We need the part that guides 64 wires onto the contacts of an eight-port patch panel module and covers its 142.4 x 32 mm board. Datum: module centre, rear face of the board. Contacts stand 8.9 mm tall, 0.6 thick, in pairs 3.3 apart; they are 2.8 wide up to 1.7, then narrow to 1.6 from 6.4 up. Above, four groups centre on x 56.7, 23.1, -15.3, -48.9; each has four pairs 7.6 apart, at y 10, 14, 10, 14 from the +x end. Below is the same, turned 180°. Board screws, 2.5 mm, stand at (±36, 3.4). Housing hooks, 5.6 wide, reach in to 16.2 from the centre line, 2.05 up, at x ±35, ±67.9 above and 0, ±67.9 below. The housing's wall, 145.4 x 37.8 outside, ends 4.3 below the datum. A 0.25 mm film strip, 14 wide, necked to 10.6 at x 67, lies along the middle. Wire is 22 to 26 AWG; a 110 tool pushes 222 N and trims outside. Moulds have no slides.

Each pair gets a tower with three teeth. Mouths 2.6 mm wide lead the wires into 0.7 mm slots, which pinch them over their contacts. The slot's floor, 6.7 mm above the board, stops wire and tool 2.2 mm below the contact's tip, and a ledge 1.2 mm wide on the outer side is the anvil for trimming.

Under the towers, blind tapered pockets end 0.1 mm above the contacts, so pulling a wire out cannot lift one. Three 1 mm ribs along each side run beside the rows of pockets and take the 222 N down to the board.

It is moulded in PC V0. Seven ledges sit under the hooks, and two wells take the board screws, where the film strip hides them. Lips hold that strip. At x 67 on the upper side a tower begins 7.8 mm from the centre line, too close for a lip outside the full width, so the lips there stand over the necks. A window under each lip does the work of a slide.

CAD program (CadQuery, mm):

```python
"""Rear cover. A shallow lid over the board, with 32 staggered towers and a notch for each latch.
The board's rear face lies at z = 18.6."""

import cadquery as cq
from math import radians, tan

GAP = 0.3  # between the cover and the housing's latches
MODULE_L = 145.4
MODULE_W = 37.8
SKIRT_Z, COVER_TOP, COVER_R = 14.5, 22, 0.8
DRAFT = 0.5
WALL = 1.4
PLATE = 1.6
PLAY = 0.2
BOARD_L = 142.4
BOARD_T = 1.6
BOARD_Z = 17
BOARD_TOP = BOARD_Z + BOARD_T
CEILING = COVER_TOP - PLATE
GROUP_X = 36
BLOCK_PITCH, TOWER_PITCH, TOWER_SHIFT, INNER_Y, OUTER_Y = 16.8, 7.6, 4.5, 10, 14
TOWER_L, TOWER_W, TOWER_TOP = 7.8, 4.4, 29.5
WIRE_PITCH, WIRE_SLOT, WIRE_Z, VEE_W, VEE_H, ANVIL = 3.3, 0.7, 25.3, 2.6, 1.5, 1.2
BLOCKS = [x + (1.5 - i) * BLOCK_PITCH for x in (GROUP_X, -GROUP_X) for i in range(4)]
TOWERS = [[(x + way * ((1.5 - k) * TOWER_PITCH - TOWER_SHIFT), way * (OUTER_Y if k % 2 else INNER_Y)) for k in range(4)]
          for x, way in zip(BLOCKS, (1, -1) * 4)]
TOWER_PLACES = [cq.Location((x, y, 0), (0, 0, 1), 0 if y > 0 else 180) for port in TOWERS for x, y in port]
IDC_T = 0.6
IDC_W = 2.8
IDC_H = 8.9
IDC_POCKET, POCKET_TAPER, FUNNEL_W, FUNNEL_Z, ROOF_Z = (2.4, IDC_T + PLAY), 2, 1.6, CEILING + 1.2, BOARD_TOP + IDC_H + PLAY / 2
RIB_Y = (INNER_Y + OUTER_Y) / 2
COVER_RIB_T = 1
COVER_RIB_PITCH = 3.5
CORNER_X, MIDDLE_X = 67.9, 35
LATCHES = [(x, 1) for x in (-CORNER_X, -MIDDLE_X, MIDDLE_X, CORNER_X)] + [(x, -1) for x in (-CORNER_X, 0, CORNER_X)]
ARM_T = 1.6
HOOK_Y = 16.2
NOTCH_W = 6.8
ARM_Y = MODULE_W / 2 - ARM_T
LEDGE_W = 5.4
LEDGE_L = 2.6
WIRING_W = 14
WIRING_T = 0.25
NECK_W = 10.6
LIP_X, LIP_L, LIP_OUT, LIP_T, LIP_Z = 67, 8, 0.8, 1, COVER_TOP + WIRING_T + PLAY
LIPS = [(LIP_X, 1, NECK_W / 2 + PLAY), (LIP_X, -1, NECK_W / 2 + PLAY),
        (-LIP_X, 1, WIRING_W / 2 + PLAY)]
FIX_Y, BOARD_HOLE, WELL_D, WELL_WALL = 3.4, 2.8, 5.2, 1.1
BOARD_SCREWS, WELL_Z = [(-GROUP_X, FIX_Y), (GROUP_X, FIX_Y)], BOARD_TOP + WELL_WALL


def level(z):
    return cq.Workplane("XY", origin=(0, 0, z))


def sided(places, y):
    """Points along the module's upper (1) or lower (-1) edge, each y outward from the middle."""
    return [(x, side * y) for x, side in places]


def mirrored(edge):
    """Corners of a symmetric outline, from those of its right edge."""
    return [*edge, *[(-x, z) for x, z in reversed(edge)]]


def wire_tower():
    """Three teeth that part a pair and pinch each wire over its IDC, and an anvil on which the punch tool trims it."""
    half, knee = WIRE_SLOT / 2, TOWER_TOP - VEE_H
    lean = (knee - WIRE_Z) * tan(radians(DRAFT))
    slot = (
        cq.Workplane("XZ", origin=(0, TOWER_W, 0))
        .polyline(mirrored([(half, WIRE_Z), (half + lean, knee), (VEE_W / 2, TOWER_TOP)]))
        .close()
        .extrude(2 * TOWER_W)
    )
    anvil_w = TOWER_W / 2 + ANVIL
    anvil = level(COVER_TOP).center(0, anvil_w / 2).rect(TOWER_L, anvil_w).extrude(WIRE_Z - COVER_TOP, taper=DRAFT)
    return (
        level(COVER_TOP)
        .rect(TOWER_L, TOWER_W)
        .extrude(TOWER_TOP - COVER_TOP, taper=DRAFT)
        .cut(slot.translate((-WIRE_PITCH / 2, 0, 0)))
        .cut(slot.translate((WIRE_PITCH / 2, 0, 0)))
        .union(anvil)
    )


def idc_pockets():
    # Blind pockets lead two IDCs up into their tower, leave their arms room to spread and trap their tips
    length, width = IDC_POCKET
    spread = (ROOF_Z - CEILING) * tan(radians(POCKET_TAPER))
    side = (
        cq.Workplane("XZ", origin=(0, FUNNEL_W, 0))
        .polyline(mirrored([(length / 2 + spread, CEILING), (length / 2, ROOF_Z)]))
        .close()
        .extrude(2 * FUNNEL_W)
    )
    pocket = (
        cq.Workplane("YZ", origin=(-length, 0, 0))
        .polyline(mirrored([(FUNNEL_W / 2, CEILING), (width / 2, ROOF_Z)]))
        .close()
        .extrude(2 * length)
        .intersect(side)
    )
    return (
        level(CEILING)
        .box(WIRE_PITCH + IDC_W + 2 * PLAY, FUNNEL_W, FUNNEL_Z - CEILING, centered=(True, True, False))
        .union(pocket.translate((-WIRE_PITCH / 2, 0, 0)))
        .union(pocket.translate((WIRE_PITCH / 2, 0, 0)))
    )


def at_towers(part):
    """A copy of the part at each tower's place."""
    return cq.Workplane("XY").newObject([part.val().moved(place) for place in TOWER_PLACES])


tower, pockets = wire_tower(), idc_pockets()

outline = cq.Sketch().rect(MODULE_L, MODULE_W).vertices().fillet(COVER_R)
cavity = (
    level(SKIRT_Z)
    .rect(BOARD_L + 2 * PLAY, MODULE_W - 2 * WALL)
    .extrude(CEILING - SKIRT_Z, taper=DRAFT)
)
notches = (
    level(COVER_TOP)
    .pushPoints(sided(LATCHES, HOOK_Y - GAP + ARM_T))
    .rect(NOTCH_W, 2 * ARM_T)
    .extrude(SKIRT_Z - COVER_TOP, taper=DRAFT)
)
cover = (
    level(SKIRT_Z)
    .placeSketch(outline)
    .extrude(COVER_TOP - SKIRT_Z, taper=DRAFT)
    .cut(cavity)
    .cut(notches)
)

# ribs under the towers, ledges under the hooks and the screws' wells bear on the board
ribs = (
    level(BOARD_TOP)
    .pushPoints([(0, y + i * COVER_RIB_PITCH) for y in (RIB_Y, -RIB_Y) for i in (-1, 0, 1)])
    .rect(MODULE_L - WALL, COVER_RIB_T)
    .extrude(CEILING - BOARD_TOP)
)
ledges = (
    level(BOARD_TOP)
    .pushPoints(sided(LATCHES, ARM_Y - GAP - LEDGE_L / 2))
    .rect(LEDGE_W, LEDGE_L)
    .extrude(CEILING - BOARD_TOP)
)
wells = (
    level(BOARD_TOP)
    .pushPoints(BOARD_SCREWS)
    .circle(WELL_D / 2 + WELL_WALL)
    .extrude(CEILING - BOARD_TOP)
)
cover = cover.union(ribs).union(ledges).union(wells)

cover = (
    cover.copyWorkplane(level(COVER_TOP))
    .pushPoints(BOARD_SCREWS)  # the wiring strip hides them
    .cboreHole(BOARD_HOLE, WELL_D, COVER_TOP - WELL_Z)
)
cover = cover.union(at_towers(tower)).cut(at_towers(pockets))

for x, side, y in LIPS:
    window = (  # a window under each lip
        level(CEILING)
        .center(x, side * (y - WALL / 2))
        .box(LIP_L + 2 * PLAY, WALL, PLATE, centered=(True, True, False))
    )
    profile = [(y, COVER_TOP), (y + WALL, COVER_TOP), (y + WALL, LIP_Z + LIP_T), (y - LIP_OUT / 2, LIP_Z + LIP_T),
               (y - LIP_OUT, LIP_Z + LIP_T / 2), (y - LIP_OUT, LIP_Z), (y, LIP_Z)]
    lip = (
        cq.Workplane("YZ", origin=(x - LIP_L / 2, 0, 0))
        .polyline([(side * out, z) for out, z in profile])
        .close()
        .extrude(LIP_L)
    )
    cover = cover.cut(window).union(lip)

result = cover
```
